Job: join the links of a vise chain, and also be the thing by which the chain is hooked. Any of these pins may be the hooked one.

From the pin's middle outwards, each way: an inner plate, 3 mm thick with a 10 mm hole, which must turn freely; an outer plate, 3 mm thick with a 9 mm hole, which must be fixed to the pin; then, from 8 to 16 mm, a cast iron hook with a flat seat. The seat's tip hangs down 7 mm to keep the pin in. The chain also passes through a 31 mm gap in the jaw.

The hooked pin takes 10 kN, half on each hook. It works in oil and grit and is hooked many times a day. Annual need: 93,000, at 31 a vise.

The ends must be soft enough to rivet, the middle hard enough for the plates to turn on, and the studs strong in bending. Case-hardening steel 16MnCr5 does all three: only the middle takes carbon, and the whole pin is quenched and tempered. It is headed, then ground.

The body is 9.8 mm by 6.4 mm, which gives the two inner plates 0.4 mm of play. Shoulders down to 8.9 mm locate the outer plates, and heads of 10.6 mm are riveted over them.

Beyond the heads stand 7.5 mm studs, small enough to pass the 9 mm holes. At 29 mm overall the pin clears the 31 mm gap. With 5 kN about 4 mm from the head, each stud sees 5,000 x 4 / 41.4 = 480 MPa. When it is the inner plates that pull on the hooked pin, its 8.9 mm section at the shoulder sees more: 5,000 x 7.8 / 69.2 = 560 MPa. At about 34 HRC I expect yield near 850 MPa, to be tested. A 0.8 mm radius eases the stud's root and ends 7.8 mm from the middle, just short of the hook.

The model, in CadQuery:

```python
"""Long pin: a shouldered pin with a stud at each end; a hollow punch forms the heads round the studs, and its mouth the radius at their roots."""

import cadquery as cq

LINK_T = 3
LINK_PLAY = 0.2
PIN_D = 9.8
PIN_BODY = 2 * (LINK_T + LINK_PLAY)
RIVET_D = 8.9
HEAD_D = 10.6
HEAD_H = 0.8
CHAIN_W = PIN_BODY + 2 * LINK_T
LONG_PIN, STUD_D, PIN_CHAMFER = 29, 7.5, 0.6  # studs: the ends of a long pin, which the hooks take
STUD_ROOT_R = 0.8  # it ends short of the hooks


def make_short_pin():
    """A shouldered pin, riveted at both ends."""
    return (
        cq.Workplane("XY", origin=(0, 0, CHAIN_W / 2))
        .circle(HEAD_D / 2)
        .extrude(HEAD_H)
        .edges(">Z")
        .chamfer(HEAD_H / 2)
        .mirror("XY", union=True)
        .union(cq.Workplane("XY").cylinder(CHAIN_W, RIVET_D / 2))
        .union(cq.Workplane("XY").cylinder(PIN_BODY, PIN_D / 2))
    )


def is_stud_root(edge):
    """The circle where a stud meets the top of a head."""
    return (
        edge.geomType() == "CIRCLE"
        and abs(edge.radius() - STUD_D / 2) < 0.001
        and abs(abs(edge.Center().z) - (CHAIN_W / 2 + HEAD_H)) < 0.001
    )


pin = (
    cq.Workplane("XY")
    .cylinder(LONG_PIN, STUD_D / 2)
    .edges("%CIRCLE")
    .chamfer(PIN_CHAMFER)
    .union(make_short_pin())
)

result = pin.edges().filter(is_stud_root).fillet(STUD_ROOT_R)
```
